Needed at 300 a year: a small support that holds the lower edge of a vehicle's side cover, which is taken off from outside for service. Take as datum the top of the floor plate at the cover's inner face: the plate has two tapped M5 holes 19 mm inward and 24 mm apart, and the cover has a 5.5 mm hole midway between them, 21 mm up, for an M5 screw. Another fitting's foot begins 30.5 mm inward, and a kick may press on the cover at the screw with 200 N.

A bent angle joins the level plate to the upright cover with one fold. It is laser-cut from 3 mm S235, bent, tumbled and zinc-plated.

The cover's screw is undone often, and 3 mm of sheet would give M5 fewer than four threads. The upright therefore has a 7 mm hole for an M5 rivet nut, 21 mm above the plate.

The foot is 28 mm long, which leaves 2.5 mm to the neighbouring foot. Its two 5.5 mm holes stand 12 mm to either side of the nut, so a straight key reaches the foot screws from above, past the nut.

The bracket is 44 mm wide. A 200 N kick acts 19.5 mm above the middle of the foot's sheet: 3.9 N m / 66 mm³ = 59 MPa at the bend. The upright ends at 33 mm, 12 mm above the nut's centre.

CAD program (FreeCAD, mm):

```python
"""Side bracket."""

import math

import FreeCAD as App
import Part
from FreeCAD import Vector

BOTH = (-1, 1)
CLEAR = {3: 3.4, 4: 4.5, 5: 5.5, 6: 6.6, 8: 9, 10: 11}  # clearance holes
RIVET_HOLE = {5: 7, 6: 9}
SIDE_SCREW, SIDE_BRACKET_T, SIDE_BRACKET_W, SIDE_BRACKET_FOOT, SIDE_BRACKET_H = (152, 47), 3, 44, 28, 33
SIDE_BRACKET_HOLES = [(s * 12, -19) for s in BOTH]
BASE_Z = 18
BASE_T = 8
FLOOR = BASE_Z + BASE_T


def folded(x, foot, height, t, r):
    """The section of a bent sheet, in y and z at x; r is the inner radius."""
    outer = r + t

    def at(y, z):
        return Vector(x, y, z)

    def bend(radius):
        """The middle of the bend's arc."""
        d = radius * math.sqrt(0.5)
        return at(-outer + d, outer - d)

    edges = [
        Part.LineSegment(at(-foot, 0), at(-outer, 0)),
        Part.Arc(at(-outer, 0), bend(outer), at(0, outer)),
        Part.LineSegment(at(0, outer), at(0, height)),
        Part.LineSegment(at(0, height), at(-t, height)),
        Part.LineSegment(at(-t, height), at(-t, outer)),
        Part.Arc(at(-t, outer), bend(r), at(-outer, t)),
        Part.LineSegment(at(-outer, t), at(-foot, t)),
        Part.LineSegment(at(-foot, t), at(-foot, 0)),
    ]
    return Part.Face(Part.Wire([e.toShape() for e in edges]))


section = folded(-SIDE_BRACKET_W / 2, SIDE_BRACKET_FOOT, SIDE_BRACKET_H, SIDE_BRACKET_T, SIDE_BRACKET_T)
part = section.extrude(Vector(SIDE_BRACKET_W, 0, 0))

holes = [
    Part.makeCylinder(CLEAR[5] / 2, SIDE_BRACKET_T, Vector(x, y, 0))
    for x, y in SIDE_BRACKET_HOLES
]
holes.append(
    Part.makeCylinder(RIVET_HOLE[5] / 2, SIDE_BRACKET_T, Vector(0, 0, SIDE_SCREW[1] - FLOOR), Vector(0, -1, 0))
)
for hole in holes:
    part = part.cut(hole)

result = part
Part.show(result)
```
